- Holds a lathe spindle's front bearings and stator in its headstock, and leads the stator's heat into coolant.
- Stations, in mm, run rearward from the headstock's front face; angles start at the top.
- Headstock: bore 200 H7 to 370, then 197 H7 to 405; coolant ports at 50 and 345; twelve M10 on 220, from 15°.
- Bearings: 140 outside, −2 to 124; a 125 ring turns behind them to 134.
- Stator: 166.1 outside, 187 to 387; coil ends 158 × 28.
- Front cover: 183.9 outside, seated at −10, four M6 on 166 from 45°; G1/8 air at −14 on top, through an M5 jet seated 14 deep; drain at −23 below.
- Rear housing: 166.98 spigot, seated at 432, eight M6 on 180 from 22.5°.
- Split collar: 193 bore, 409 to 424.
- Bearing load 5 kN radial or 4 kN axial; motor torque 161 Nm.
- Coolant 12 l/min at 3 bar; wet swarf; 500 a year.

Water has to pass close to the stator, and the headstock can serve as the outer wall. I turn one thick C45 tube and leave a helical rib on it, 4 wide at a lead of 30. The channel is 26 × 9 = 234 mm², so 12 l/min moves at 0.0002 / 0.000234 = 0.85 m/s, with 8 mm of steel to the stator. The rib stops short of both lands, which leaves an open chamber at each port.

The front land, 199.96, locates the body. The rear one has 0.15 play, because the shrunk-in stator swells it. On its 191 grooves, 4 mm O-rings measure 199 when free, so they pass the ports in the 200 bore untouched.

The stator enters from the rear and the bearings from the front, each against a shoulder. The bearings' shoulder opens to 126 and clears the turning ring by 0.5. Stress relief before grinding keeps the fits true.

The model, in CadQuery:

```python
"""Housing. z runs rearward from the flange's front, so it is the brief's station + 28; x points up."""

import cadquery as cq

PITCH = {4: 0.7, 5: 0.8, 6: 1, 8: 1.25, 10: 1.5, 12: 1.5, 20: 1.5}
CORE = {4: 3.3, 5: 4.2, 6: 5, 8: 6.8, 10: 8.5, 12: 10.5, 20: 18.5}
CLEAR = {4: 4.5, 5: 5.5, 6: 6.6, 10: 11}
COUNTERBORE = {6: 11, 10: 18}
M6_DEPTH = 15
RELIEF_W = 2
SLIP = 0.04
FRONT_OD = 140
FRONT_W = 24
FRONT_Z = 26
SPACER_L = 30
ABUTMENT_D = 126
RING_L = 10
SPACER_Z = FRONT_Z + 2 * FRONT_W
FRONT_RING_Z = SPACER_Z + SPACER_L + 2 * FRONT_W
FRONT_NUT_Z = FRONT_RING_Z + RING_L
CORE_Z = 215
CORE_L = 200
CORE_D = 166
CAVITY_D = 162
FLANGE_D, FLANGE_T, BODY_D, TAIL_D, ROOT_D, HOUSING_L = 245, 28, 200, 197, 182, 460
MOUNT_HOLES, MOUNT_SINK, MOUNT_EDGE = (220, 12, 15), 10, 0.5  # for M10 cap screws, ISO 4762
JACK_HOLES = (MOUNT_HOLES[0], 2, 90)  # M8, to jack and lift
TAIL_PLAY = 0.15  # the rear land swells round the shrunk, warm stator, and stays free in its bore
LAND_D, REAR_LAND_D, FRONT_LAND_Z, REAR_LAND_Z, LAND_CONE = BODY_D - SLIP, TAIL_D - TAIL_PLAY, 54, 401, 5
RIB_Z, RIB_W, RIB_D, RIB_LEAD, RIB_TURNS = 95, 4, 199.6, 30, 8.5  # left-handed
JACKET_GROOVE_DEPTH = 3
JACKET_GROOVE_W = 5.5
JACKET_SEALS = [(d - 2 * JACKET_GROOVE_DEPTH, z) for d, z in ((BODY_D, 47), (TAIL_D, 407), (TAIL_D, 419))]
AIR_Z = 14
PORT_D = 9.73
PORT_CORE = 8.8
PORT_DEPTH = 9
PORT_SEAT_D, PORT_SEAT_R = 16, FLANGE_D / 2 - 0.4  # flat for the fitting's seal
JET_SINK, JET_TAP_DEPTH = 14, 22
DRAIN_Z = 5
DRAIN_D = 5
SPIGOT_D = 167
COVER_D = 184
RECESS_Z = 18
COVER_SCREWS = (166, 4, 45)
REAR_SCREWS = (180, 8, 22.5)
COLLAR_Z = 437
COLLAR_T = 15
COLLAR_BORE, COLLAR_PLAY = 193, 0.3  # the collar sits in a groove


def corners(outside, inside):
    """The outline of a turned piece's half section as (radius, z), with the chamfers cut."""
    outline = outside + inside[::-1]
    loop = [cq.Vector(d / 2, z) for d, z, *_ in outline]
    points = []
    for k, (_, _, *size) in enumerate(outline):
        ways = [(loop[n % len(loop)] - loop[k]).normalized() for n in (k - 1, k + 1)]
        ends = [loop[k] + way * size[0] for way in ways] if size else [loop[k]]
        points.extend((p.x, p.y) for p in ends)
    return points


def ring(inner_d, outer_d, z, width):
    return cq.Workplane("XY", origin=(0, 0, z)).circle(outer_d / 2).circle(inner_d / 2).extrude(width)


def turned(outside, inside, grooves=(), inner_grooves=()):
    """A turned piece, with its grooves."""
    body = cq.Workplane("XZ").polyline(corners(outside, inside)).close().revolve(360, (0, 0, 0), (0, 1, 0))
    for d, z, width in grooves:
        body = body.cut(ring(d, d + 20, z, width))
    for d, z, width in inner_grooves:
        body = body.cut(ring(d - 20, d, z, width))
    return body


def around(workplane, pattern):
    d, count, start = pattern
    return workplane.polarArray(d / 2, start, 360, count)


def tapped(places, size, depth):
    """Blind thread; the core hole goes three pitches further."""
    return places.cboreHole(CORE[size], size, depth, depth + 3 * PITCH[size])


def counterbored(places, size, sink):
    return places.cboreHole(CLEAR[size], COUNTERBORE[size], sink)


def front_face(z):
    """A workplane facing the front, so that holes run toward the rear."""
    return cq.Workplane(cq.Plane((0, 0, z), (1, 0, 0), (0, 0, -1)))


HOUSING = dict(
    outside=[(FLANGE_D, 0, 1), (FLANGE_D, FLANGE_T, 1),
             (LAND_D, FLANGE_T), (LAND_D, FRONT_LAND_Z),
             (ROOT_D, FRONT_LAND_Z + LAND_CONE), (ROOT_D, REAR_LAND_Z - LAND_CONE),
             (REAR_LAND_D, REAR_LAND_Z), (REAR_LAND_D, HOUSING_L, 1)],
    inside=[(COVER_D, 0, 0.5), (COVER_D, RECESS_Z),
            (FRONT_OD, RECESS_Z, 1), (FRONT_OD, FRONT_RING_Z),
            (ABUTMENT_D, FRONT_RING_Z), (ABUTMENT_D, FRONT_NUT_Z),
            (CAVITY_D, FRONT_NUT_Z), (CAVITY_D, CORE_Z),
            (CORE_D, CORE_Z), (CORE_D, CORE_Z + CORE_L),
            (SPIGOT_D, CORE_Z + CORE_L + 2), (SPIGOT_D, HOUSING_L, 1)],
    grooves=[(BODY_D - 1, FLANGE_T, RELIEF_W), (COLLAR_BORE, COLLAR_Z - COLLAR_PLAY, COLLAR_T + 2 * COLLAR_PLAY),
             *[(d, z - JACKET_GROOVE_W / 2, JACKET_GROOVE_W) for d, z in JACKET_SEALS]],
    inner_grooves=[(FRONT_OD + 1, FRONT_RING_Z - RELIEF_W, RELIEF_W)])


def rib_half_turn():
    helix = cq.Wire.makeHelix(RIB_LEAD, RIB_LEAD / 2, ROOT_D / 2, lefthand=True)
    height = (RIB_D - ROOT_D) / 2 + 1
    return (
        cq.Workplane("XZ")
        .moveTo((RIB_D - height) / 2, RIB_W / 2)
        .rect(height, RIB_W)
        .sweep(helix, isFrenet=True)
    ) if False else (
        cq.Workplane("XZ")
        .moveTo(RIB_D / 2 - height / 2, RIB_W / 2)
        .rect(height, RIB_W)
        .sweep(helix, isFrenet=True)
    )


rib, wall = rib_half_turn().val(), (FLANGE_D - COVER_D) / 2
ribs = cq.Workplane("XY").newObject([
    rib.moved(cq.Location((0, 0, RIB_Z + k * RIB_LEAD / 2), (0, 0, 1), 180 * (k + 1)))
    for k in range(int(2 * RIB_TURNS))
])
housing = turned(**HOUSING).union(ribs)

housing = counterbored(around(housing.copyWorkplane(front_face(0)), MOUNT_HOLES), 10, MOUNT_SINK)
edge = cq.Solid.makeCone(COUNTERBORE[10] / 2 + MOUNT_EDGE, COUNTERBORE[10] / 2, MOUNT_EDGE)
housing = housing.cut(around(cq.Workplane("XY"), MOUNT_HOLES).eachpoint(lambda place: edge.moved(place), True))
housing = around(housing.copyWorkplane(front_face(0)), JACK_HOLES).hole(8)
housing = tapped(around(housing.copyWorkplane(front_face(RECESS_Z)), COVER_SCREWS), 6, M6_DEPTH)
rear_face = cq.Workplane("XY", origin=(0, 0, HOUSING_L))
housing = tapped(around(housing.copyWorkplane(rear_face), REAR_SCREWS), 6, M6_DEPTH)

port = cq.Workplane("YZ", origin=(PORT_SEAT_R, 0, AIR_Z))
housing = housing.copyWorkplane(port).circle(PORT_SEAT_D / 2).cutBlind(1)
for d, depth in ((PORT_D, PORT_DEPTH), (PORT_CORE, JET_SINK), (5, JET_TAP_DEPTH), (CORE[5], wall + 1)):
    housing = housing.copyWorkplane(port).hole(d, depth)

drain = cq.Workplane("ZY", origin=(-FLANGE_D / 2, 0, DRAIN_Z))
housing = housing.copyWorkplane(drain).hole(DRAIN_D, wall + 1)

result = housing
```
